Two of these stand left and right of the servo in a desktop machine and hold up the shelf on which its forearm slides. One shape should serve both sides. Datum: front edge of the shelves, y to the rear, z from the desk.

- Lower shelf: z 33–38, slotted at y 0–27.8 and 55.6–83.4.
- Upper of the two shelves: z 104.4–109.4, slotted at y 20–88. The forearm slides on its top face.
- A cross panel, 5 mm thick, enters from y 14.2 at z 48–68.
- On the left, a servo case passes through: y 33.9–74.3, z 82–102. Its lead leaves at the front end.
- On the right, a screwdriver must reach screws at y 29.4 and 78.9, z 87 and 97.
- Load: about 10 N downward on each, near the front.
- Number needed: 20 a year.

Ten newtons is little for a wooden post, so access decides the shape. I cut it by laser from 5 mm birch plywood, 90 mm long, with two feet below and one long tab above.

One window, y 24–84 and z 80–103, does both jobs. On the left it clears the servo case by 1 to 2 mm in height and leaves almost 10 mm in front for the lead. On the right it leaves over 5 mm beyond the screws' axes. The same piece therefore fits both sides.

The window leaves only 1.4 mm of wood below the upper shelf. The head tab runs on above it from y 20 to 88, so the beam over the window is really 6.2 mm deep. The tab ends 0.2 mm below the shelf's top face, where the forearm cannot catch on it.

CAD program (OpenSCAD, mm):

```openscad
// Upright, drawn lying flat: x runs to the rear from the shelves' front edge (y when it stands), y runs up from the desk (z when it stands).

$fn = 96;

PLY = 5;  // 5 mm birch plywood; each sheet is gauged before it is cut, and sanded down to size if it is over
PLAY = 0.2;  // glue gap of one ply in its slot
DEPTH = 139;
LOWER_Z = 33;
MIDDLE_Z = 104.4;
BAY_Z = LOWER_Z + PLY;  // floor of the drive bay
TAB = DEPTH / 5;
UPRIGHT_LENGTH = 90;
UPRIGHT_FEET = [[0, TAB], [2 * TAB, 3 * TAB]];
UPRIGHT_HEAD = [20, 88];
RECESS_Y = 14.2;
RECESS_TAB = [48, 68];  // heights of its tabs in the uprights
SERVO_WINDOW = [24, 84, 80, 103];  // y and z of the uprights' opening: for the case on the left, for the screwdriver on the right
WINDOW_CORNER = 2;
ARM_Z = MIDDLE_Z + PLY;
eps = 0.01;

// Rectangles [x0, x1, y0, y1]: tabs, or with play their slots.
module patches(spans, play = 0) {
    p = play / 2;
    for (s = spans)
        polygon([
            [s[0] - p, s[2] - p],
            [s[1] + p, s[2] - p],
            [s[1] + p, s[3] + p],
            [s[0] - p, s[3] + p]
        ]);
}

// A plywood panel, lying flat: its field with tabs, less slots and windows with rounded corners.
module panel(spans, slots = [], windows = [], corner = 0) {
    difference() {
        linear_extrude(PLY)
            patches(spans);
        translate([0, 0, -eps])
            linear_extrude(PLY + 2 * eps) {
                patches(slots, PLAY);
                offset(r = corner) offset(delta = -corner)
                    patches(windows);
            }
    }
}

spans = [
    [0, UPRIGHT_LENGTH, BAY_Z, MIDDLE_Z],
    for (f = UPRIGHT_FEET) [f[0], f[1], LOWER_Z, BAY_Z],
    [UPRIGHT_HEAD[0], UPRIGHT_HEAD[1], MIDDLE_Z, ARM_Z - PLAY]
];

panel(
    spans,
    slots = [[RECESS_Y, RECESS_Y + PLY, RECESS_TAB[0], RECESS_TAB[1]]],
    windows = [SERVO_WINDOW],
    corner = WINDOW_CORNER
);
```
